A rubber end seal needs a stiff core that screws can clamp. Positions are y from the carriage's mid-plane and z from the machine bed. The part lies flat on a plastic cap that is 59 mm wide, 60 mm above z 30.5, and reaches from z 12.5 to 44, with its lower corners cut off by 5 mm. Rubber is moulded round its edge and over its outer face. A 15 mm screw turns through it at z 32, with a rubber lip in between. Two M4 button screws clamp it at y ±24, z 35, and the M4 thread of a grease nipple passes at y 17, z 39. Two rubber buffers, 8 mm across, press on it at y ±17, z 22 with up to 537 N each, and ribs of the cap stand behind at y ±14.5. The surroundings are greasy and slightly dusty. Each stage has two, so 6,000 a year.

Flat sheet with four holes is a laser job. DC01 at 1.5 mm is stiff enough to spread each buffer's push onto the rib, which stands 2.5 mm to one side of the buffer's middle. The screw heads bear on steel, so the clamping does not depend on rubber that creeps.

The outline follows the cap at least 1 mm inside its edge, which leaves rubber all round. Its corners are rounded to 1.5 mm. The middle hole is 19 mm, 2 mm clear of the screw all round, and the rubber lip fills that room. The three other holes are 4.5 mm for M4. After tumbling, the plate is blackened, and a primer bonds the rubber to it.

The model, in CadQuery:

```python
"""Seal plate."""

import cadquery as cq

AXIS_Z = 32
CLEARANCE = {2.5: 2.9, 3: 3.4, 4: 4.5, 5: 5.5, 6: 6.6}
BLOCK_Z = 12.5
WAIST_Y = 29.5
BLOCK_CHAMFER = 5
CAP_TOP = 44
CAP_SCREW_Y = 24
CAP_SCREW_Z = 35
CAP_SCREWS = [(-CAP_SCREW_Y, CAP_SCREW_Z), (CAP_SCREW_Y, CAP_SCREW_Z)]
PORT_Y = 17
PORT_Z = 39
PLATE_T, PLATE_INSET, PLATE_BORE = 1.5, 1, 19


def mirrored(half):
    """A closed outline from its +y half."""
    return half + [(-y, z) for y, z in reversed(half)]


def plate_outline(inset=PLATE_INSET):
    side, bottom = WAIST_Y - inset, BLOCK_Z + inset
    return mirrored([(side - BLOCK_CHAMFER, bottom), (side, bottom + BLOCK_CHAMFER), (side, CAP_TOP - inset)])


def plate_holes():
    return [(PLATE_BORE, [(0, AXIS_Z)]), (CLEARANCE[4], [*CAP_SCREWS, (PORT_Y, PORT_Z)])]


plate = (
    cq.Workplane("YZ")
    .polyline(plate_outline())
    .close()
    .extrude(PLATE_T)
    .edges("|X")
    .fillet(PLATE_T)
)
for d, spots in plate_holes():
    plate = (
        plate.copyWorkplane(cq.Workplane("YZ", origin=(PLATE_T, 0, 0)))
        .pushPoints(spots)
        .hole(d)
    )

result = plate
```
